- Body of a robot's servo joint: holds gear, motor, brake and boards, and carries a link on a side port.
- Datum: joint axis Z, lid at +Z, port along +X.
- Gear: 110 mm across, entering from below. The plate behind it seats at z = -20, with twelve M4 on a 102 mm circle, from 15° in steps of 30°.
- Stator: 85 mm across, its 16 mm stack ending at z = 3, concentric with the gear.
- Brake pin: 7 mm, at x = -48.5, sliding along Z; struck sideways with an estimated 2 kN.
- Board plate: at z = 21.5, four M3 on a 101 mm circle at 45°.
- Link seam: at x = 66, a 92 mm lip with 30° flanks, and sixteen face teeth to receive, the one nearest the lid 2 mm wider. A 2 mm dowel, pressed in 3 mm deep at y = 8.2, z = -41.2, keeps the seam from closing when turned wrongly.
- Lid: on a plane through z = 39, rising 17° toward the port.
- Mouth: the barrel ends at z = -65, where a plastic wear ring is pressed 5 mm into the gear's bore.
- Wires: the bus and its plug pass from the port into the lid's room.
- Load: 150 Nm from the motor, 195 Nm when the brake slips. IP54.
- 12,000 a year.

At 12,000 a year a die pays, so barrel and port are one A380 casting, powder coated outside. Its wall is 3.5 mm at the floor of the lid's room and thins to 2.3 mm at the rim, on either side of the port where the blend ends. Slides form the rooms from above, from below and through the port. The lid's room and the port carry 1° of draft, and the outside of the stator's sleeve 1.5°.

Casting alone can't align a gear with a motor. The 110 mm gear pilot and the stator's seat are therefore bored in one chucking. A 2 mm land centres the stator; the rest of the bore leaves 0.1 mm all round for epoxy.

A thin sleeve carries the stator. Bosses for the gear screws, four posts and the brake pin's boss tie into it and into the outer wall, so the pin's blow has two ways out. The pin's boss has 2.5 mm of wall round the bore at its root and 2.1 mm at its top.

A 6 mm blend joins barrel and port, where the link's moment turns the corner. The port's lip and hollows are cut after casting.

The model, in CadQuery:

```python
"""Large housing."""

from math import cos, radians, sin, tan
import cadquery as cq

UPPER_ARM_OFFSET = 138
PITCH = {3: 0.5, 4: 0.7}
LEAD_IN, EDGE = 0.5, 0.3
BOND, BOND_LAND = 0.075, 2  # the stator is centred by a land at its shoulder; the rest of the bore is wider, for 0.1 of epoxy
CORE_DRAFT, RIB_DRAFT, BOSS_DRAFT = 1, 1.5, 0.8
CAST_WALL, RIB = 3.5, 2.5
CAST_STOCK = 0.6
HIGH = 90  # above every lid
BAND = 14
LIP_IN = 12
NECK_IN = 15
BORE_IN = 18.5
LIP_T, FLANK = 2.6, 30
LIP_ROOT = LIP_T + (NECK_IN - LIP_IN) * tan(radians(FLANK))
TEETH = 16
HOLLOW_DEPTH = 1.8
LAND_RELIEF = 0.2  # the lands between the teeth stand clear, so that the clamp wedges the flanks
KEY_HOLLOW_EXTRA = 3  # the wide tooth only keys the seam: its flanks stand 0.25 clear in this wider hollow, and the fifteen like teeth bear
KEY_D = 2
KEY_L = 6
KEY_IN = 16
KEY_ANGLE = 180 + 180 / TEETH
STANDOFF_STUD = 6
POST_W = 7
PIN_HEAD = 2.5
PIN_ROOT = 0.5
PIN_WALL = 2.5
PIN_SPRING_FITTED = 11.5
SPRING_BORE_L = 9

r, seam, z_mouth, z_rim, rim_slope, blend = 58, 72, -65, 39, 17, 6
post_r, post_angles = 50.5, (45, 135, 225, 315)
# size 25 strain wave gear with its crossed roller bearing
z_gear, gear_length, gear_r, plate_t = -58, 34, 55, 4
screw, gear_screws, gear_circle, gear_thread = 4, 12, 51, 8.5
# motor, brake and wire ways
stator_r, stack, winding = 42.5, 16, 6
pin_r, pin_d, pin_shank, pin_angle = 48.5, 7, 18, 180
room_r, post_web = 54.5, 3
width, low, high = 24, -12, 32  # the wires' window
PORT_UNDER = 0.3  # a port's radius is this much under its barrel's
LARGE_PORT = UPPER_ARM_OFFSET - seam  # to the mating plane
PORT_RIBS = (40, 140, 180, 220, 320)

# the heights that follow from stacking the parts
z_seat = z_gear + gear_length + plate_t
z_shoulder = z_seat + 1 + winding + stack
z_sleeve = z_shoulder + 1.2
z_star = z_shoulder + winding + 3.5
z_pin = z_star - 0.5 - PIN_HEAD
z_pin_boss = z_pin - PIN_ROOT
z_spring = z_pin - pin_shank + SPRING_BORE_L - PIN_SPRING_FITTED
pin_bore_l = z_pin_boss - z_spring + 0.9  # to the drill's point, in whose cone the spring stands
z_mount = z_star + 9
gear_angles = [(k + 0.5) * 360 / gear_screws for k in range(gear_screws)]


def polar(r, angle):
    return r * cos(radians(angle)), r * sin(radians(angle))


def slope(length, angle):
    return length * tan(radians(angle))


def port(x):
    """A plane on the side port's axis, x from the joint's axis, with its Z pointing outward."""
    return cq.Plane(origin=(x, 0, 0), xDir=(0, 0, 1), normal=(1, 0, 0))


def on_port(part, x):
    return cq.Workplane(obj=part.val().moved(cq.Location(port(x))))


def turned(*corners):
    """A round piece from half its section: corners are (radius, z) or (radius, z, fillet)."""
    profile = cq.Sketch().polygon([c[:2] for c in corners + corners[:1]])
    for u, v, fillet in (c for c in corners if len(c) > 2):
        profile = profile.vertices(cq.NearestToPointSelector((u, v, 0))).fillet(fillet).reset()
    return cq.Workplane("XZ").placeSketch(profile).revolve(360, (0, 0, 0), (0, 1, 0))


def drill_depth(d, thread):
    return thread + 1.6 * PITCH[d]


def tapped(d, thread):
    """A blind tapped hole below z = 0, with its tap drill."""
    core, deep = (d - PITCH[d]) / 2, drill_depth(d, thread)
    return turned((0, 0), (d / 2, 0), (d / 2, -thread), (core, -thread), (core, -deep), (0, -deep - slope(core, 20))).val()


def boss(r, angle, width, z0, z1, reach=12):
    """A drafted boss at radius r that runs outward into the wall."""
    return (
        cq.Workplane("XY", origin=(0, 0, z0))
        .center(r + reach / 2, 0)
        .slot2D(reach + width, width)
        .extrude(z1 - z0, taper=BOSS_DRAFT)
        .rotate((0, 0, 0), (0, 0, 1), angle)
    )


def hollows():
    """The hollows for the teeth, and the seat of the seam's dowel."""
    half = (HOLLOW_DEPTH + LAND_RELIEF) / tan(radians(FLANK))
    part = cq.Workplane("XY").center(*polar(r - KEY_IN, KEY_ANGLE)).circle(KEY_D / 2).extrude(-KEY_L / 2)
    for k in range(TEETH):
        # the first is wider, so that a seam closes one way only
        extra = KEY_HOLLOW_EXTRA if k == 0 else 0
        tip = [(extra / 2, -HOLLOW_DEPTH), (-extra / 2, -HOLLOW_DEPTH)] if extra else [(0, -HOLLOW_DEPTH)]
        part = part.union(
            cq.Workplane("YZ", origin=(r - BORE_IN - 1, 0, 0))
            .polyline([(-half - extra / 2, LAND_RELIEF), (half + extra / 2, LAND_RELIEF), *tip])
            .close()
            .extrude(BORE_IN - LIP_IN + 2)
            .rotate((0, 0, 0), (0, 0, 1), k * 360 / TEETH)
        )
    return part


def housing_skin(shoulder):
    """Barrel and port, blended, and cut off at the sloping rim."""
    envelope = (
        cq.Workplane("XZ")
        .polyline([
            (-HIGH, z_mouth),
            (shoulder, z_mouth),
            (shoulder, z_rim + slope(shoulder, rim_slope)),
            (-HIGH, z_rim - slope(HIGH, rim_slope)),
        ])
        .close()
        .extrude(HIGH, both=True)
    )
    return (
        barrel
        .union(cq.Workplane(port(0)).cylinder(HIGH, r - PORT_UNDER, centered=(True, True, False)))
        .edges("%BSPLINE")
        .fillet(blend)
        .intersect(envelope)
    )


def lid_room():
    """The room under the lid as cast: round the stator's sleeve, between screw bosses, posts and the brake pin's boss"""
    floor, top, sleeve, pin_boss = z_seat + CAST_WALL, z_sleeve, stator_r + RIB, pin_d + 2 * PIN_WALL
    boss_top = z_seat + drill_depth(screw, gear_thread) + 2
    room = turned(
        (0, top), (sleeve, top, 1), (sleeve + slope(top - floor, RIB_DRAFT), floor, 1.5), (room_r, floor, 1.5),
        (room_r + slope(HIGH - floor, CORE_DRAFT), HIGH), (0, HIGH),
    )
    for angle in sorted(set(gear_angles) - set(post_angles)):
        room = room.cut(boss(gear_circle, angle, screw + 2.7, floor - 1, boss_top))
        room = room.cut(boss(sleeve - 1, angle, CAST_WALL, floor - 1, boss_top - 1))
    for angle in post_angles:
        room = room.cut(boss(sleeve - 1, angle, post_web, floor - 1, top - 1.2))
        room = room.cut(boss(post_r, angle, POST_W, floor - 1, z_mount))
    room = room.cut(boss(sleeve - 1, pin_angle, pin_boss - 1.5, floor - 1, top - 1.2))
    return room.cut(boss(pin_r, pin_angle, pin_boss, floor - 1, z_pin_boss))


def port_room(mouth):
    """The room in the port as cast: its bore with ribs on the barrel, the wires' window and pockets behind the clamp"""
    bore = r - BORE_IN
    lean = slope(mouth, CORE_DRAFT)
    inner, outer = r - LIP_IN + EDGE, r - CAST_WALL + EDGE
    room = on_port(
        turned((0, 0), (bore - lean, 0), (bore, mouth), (0, mouth))
        .union(turned((inner + lean, 0), (outer - lean, 0), (outer, mouth), (inner, mouth))),
        0,
    ).cut(barrel)

    root = RIB + 2 * slope(r, CORE_DRAFT)
    rib = (
        cq.Workplane(port(0.5))
        .center(r, 0)
        .slot2D(2 * (r - width / 2 - 8) + root, root)
        .extrude(r, taper=CORE_DRAFT)
    )
    for angle in PORT_RIBS:
        room = room.cut(rib.rotate((0, 0, 0), (1, 0, 0), angle))

    inward = cq.Plane(origin=(r + 1, 0, (low + high) / 2), xDir=(0, 0, 1), normal=(-1, 0, 0))
    window = (
        cq.Workplane(inward)
        .placeSketch(cq.Sketch().rect(high - low, width).vertices().fillet(4))
        .extrude(r + 3.5 - room_r, taper=3)
    )
    return room.union(window)


def gear_bore():
    """Gear pilot and stator seat, bored in one chucking"""
    top, land, bond_r = z_sleeve, z_shoulder - BOND_LAND, stator_r + BOND
    return turned(
        (0, z_mouth), (gear_r + EDGE, z_mouth), (gear_r, z_mouth + EDGE), (gear_r, z_seat),
        (bond_r + LEAD_IN, z_seat), (bond_r, z_seat + LEAD_IN), (bond_r, land - LEAD_IN), (stator_r, land),
        (stator_r, z_shoulder), (stator_r - 1, z_shoulder), (stator_r - 1, top), (0, top),
    )


def pin_boss_pocket():
    """Cores out the root of the large brake pin's boss from the gear side"""
    core, top = pin_d / 2, z_pin_boss - pin_bore_l - RIB
    pocket = turned((0, z_seat - 1), (core, z_seat - 1), (core - LEAD_IN, top, 1), (0, top))
    return pocket.translate((*polar(pin_r, pin_angle), 0))


barrel = cq.Workplane("XY").cylinder(2 * HIGH, r).rotate((0, 0, 0), (0, 0, 1), 180)
neck = turned(
    (0, 0), (r - LIP_IN, 0), (r - LIP_IN, -LIP_T), (r - NECK_IN, -LIP_ROOT), (r - NECK_IN, -BAND / 2), (0, -BAND / 2)
)

gear_hole = tapped(screw, gear_thread)
gear_holes = (
    cq.Workplane(cq.Plane(origin=(0, 0, z_seat), xDir=(1, 0, 0), normal=(0, 0, -1)))
    .pushPoints([polar(gear_circle, a) for a in gear_angles])
    .eachpoint(lambda loc: gear_hole.moved(loc), True)
)
post_hole = tapped(3, STANDOFF_STUD)
post_holes = (
    cq.Workplane("XY", origin=(0, 0, z_mount))
    .pushPoints([polar(post_r, a) for a in post_angles])
    .eachpoint(lambda loc: post_hole.moved(loc), True)
)
pin_bore = turned(
    (0, 0), (pin_d / 2, 0), (pin_d / 2, slope(pin_d / 2, 31) - pin_bore_l), (0, -pin_bore_l)
).translate((*polar(pin_r, pin_angle), z_pin_boss))

result = (
    housing_skin(LARGE_PORT - BAND / 2)
    .union(on_port(neck, LARGE_PORT))
    .cut(lid_room())
    .cut(port_room(LARGE_PORT + CAST_STOCK))
    .cut(gear_bore())
    .cut(gear_holes)
    .cut(post_holes)
    .cut(pin_bore)
    .cut(pin_boss_pocket())
    .cut(on_port(hollows(), LARGE_PORT))
)
```
